A 3 mm pin locks a drone's motor pod to its arm; it sits flush in the underside of the pod's round neck, 72 mm from the motor's axis, and must never shake out. The neck is 49 mm in diameter and free from 52 to 86 mm from that axis, and the part can only arrive along the 45 mm arm tube. It should cover the pin, mark the arm's end for the pilot and stand rain and vibration at up to 100 Hz: 1,200 a year.

A closed ring covers the pin, and it slides on along the arm. It cannot drop off the arm, but only its glue keeps it from sliding back. The ring weighs 7 g, so vibration of 50 g pulls with about 3.3 N on some 1,800 mm² of glue, which a sound bond holds with ease. If the bond fails, a slide of 7.5 mm bares the pin, so a ring that can be moved by hand must be glued again before the next flight. The bore is 49.4 mm, which leaves 0.2 mm all round for adhesive on the 49 mm neck. A width of 12 mm, centred on the pin, covers the 3 mm pin with 4.5 mm to spare on each side and stays well within the free neck.

The outside is 52 mm, so the wall is 1.3 mm; the ring carries almost no load. It is turned from 6061 tube, which wastes little metal, with 0.4 mm chamfers on the outer edges. Bright paint makes it the marker.

CAD program (build123d, mm):

```python
"""Arm ring. z runs along the arm, away from the motor; z = 0 is the ring's end face 66 mm from the motor's axis."""

from build123d import *

NECK_D = 49
RING_D = 52
RING_W = 12
LOW = (Align.CENTER, Align.CENTER, Align.MIN)
PITCHES = {3: 0.5, 4: 0.7, 5: 0.8}


def aim(point, direction):
    """The place whose z axis points that way."""
    return Plane(point, z_dir=direction).location


def drill(bores):
    """Holes in the part that is being built. A blind thread's tap drill goes three pitches deeper."""
    for bore in bores:
        with Locations(aim(bore.at, bore.along)):
            Cylinder(bore.d / 2, bore.depth, align=LOW, mode=Mode.SUBTRACT)
            if bore.tap == "blind":
                Cylinder((bore.d - PITCHES[bore.d]) / 2, bore.depth + 3 * PITCHES[bore.d], align=LOW, mode=Mode.SUBTRACT)
            if bore.sink:
                Cone(bore.sink / 2, bore.d / 2, (bore.sink - bore.d) / 2, align=LOW, mode=Mode.SUBTRACT)


ARM_RING = [(NECK_D / 2 + 0.2, 0), (RING_D / 2 - 0.4, 0), (RING_D / 2, 0.4), (RING_D / 2, RING_W - 0.4), (RING_D / 2 - 0.4, RING_W), (NECK_D / 2 + 0.2, RING_W)]
profile = ARM_RING
bores = ()

with BuildPart() as part:
    with BuildSketch(Plane.XZ):
        Polygon(*profile, align=None)
    revolve(axis=Axis.Z)
    drill(bores)

result = part.part
```
